A 17 mm steel tube in a robot's forearm passes the drive for bending the wrist, and it needs a belt pulley near its rear end. The pulley fits between a ball bearing, whose inner ring is 20 mm across, and a circlip 14 mm behind that bearing. Measured from the bearing's face, a key 12 mm long, 5 wide and 1.5 proud is centred at 7 mm, and the middle of the 9 mm wide belt lies at 8.5 mm. The belt has 5 mm round teeth and runs one to one with a 22-tooth motor pulley, which guides its rear edge; another belt begins 1 mm beyond the bearing's face. The joint reverses constantly, with peaks of 3.3 N m. Plan for 500 a year.

Only 14 mm of length is free, so there is no room for a hub beside the belt. The teeth take 11 mm, a 40 mm rim 1.5 mm, and a collar of 20 mm the last 1.5 mm, which meets the bearing's inner ring and nothing else.

A set screw still has to clamp the pulley opposite its key, or the key would work loose with every reversal. I put it under the belt: an M4 screw 4 mm long ends 12.5 mm from the axis, about 2 mm below the groove roots, so the belt passes over it.

The part is C45, turned and reamed to 17.02 mm, with 22 milled grooves. The keyway is broached straight through, which is quicker than a blind one; it cuts open the thin collar, and that does no harm to a face that is only pressed on. The rear has no rim, so that the belt can be slid on over the tube's end.

CAD program (CadQuery, mm):

```python
"""Bend pulley. z = 0 is its rear end, at the circlip; the bearing's face lies at z = 14."""

import math
import cadquery as cq

BELT_PITCH = 5
BELT_LAND = 0.57
GROOVE = 1.6, 2.2  # radius and depth
ARM_TEETH = 22
PULLEY_FACE = 11
ARM_PULLEY_RIM = 40
ARM_PULLEY_D = round(ARM_TEETH * BELT_PITCH / math.pi - 2 * BELT_LAND, 2)
RIM_END = 12.5
COLLAR_D = 20  # the keyway opens the collar that meets the bearing
BORE = 17.02
END = 14
EDGE = 0.3
KEY_WIDTH = 5
KEY_WAY = 1.7
BEND_KEY = (17, -92)
HUB_SCREW = 4

belt_r, rim_r, collar_r, bore_r = (d / 2 for d in (ARM_PULLEY_D, ARM_PULLEY_RIM, COLLAR_D, BORE))

# corners (radius, z), with the edges broken
pulley = (
    cq.Workplane("XZ")
    .polyline([
        (belt_r - EDGE, 0),
        (belt_r, EDGE),
        (belt_r, PULLEY_FACE),
        (rim_r - EDGE, PULLEY_FACE),
        (rim_r, PULLEY_FACE + EDGE),
        (rim_r, RIM_END - EDGE),
        (rim_r - EDGE, RIM_END),
        (collar_r, RIM_END),
        (collar_r, END - EDGE),
        (collar_r - EDGE, END),
        (bore_r + EDGE, END),
        (bore_r, END - EDGE),
        (bore_r, EDGE),
        (bore_r + EDGE, 0),
    ])
    .close()
    .revolve(360, (0, 0, 0), (0, 1, 0))
)

radius, depth = GROOVE
grooves = (
    cq.Workplane("XY")
    .polarArray(ARM_PULLEY_D / 2, 0, 360, ARM_TEETH)
    .slot2D(2 * depth, 2 * radius)
    .extrude(PULLEY_FACE)
)

keyway = cq.Workplane("XY").box(BEND_KEY[0] / 2 + KEY_WAY, KEY_WIDTH, END, centered=(False, True, False))

thread = cq.Workplane("YZ", origin=(-17, 0, 5.5)).circle(HUB_SCREW / 2).extrude(9)

result = pulley.cut(grooves).cut(keyway).cut(thread)
```
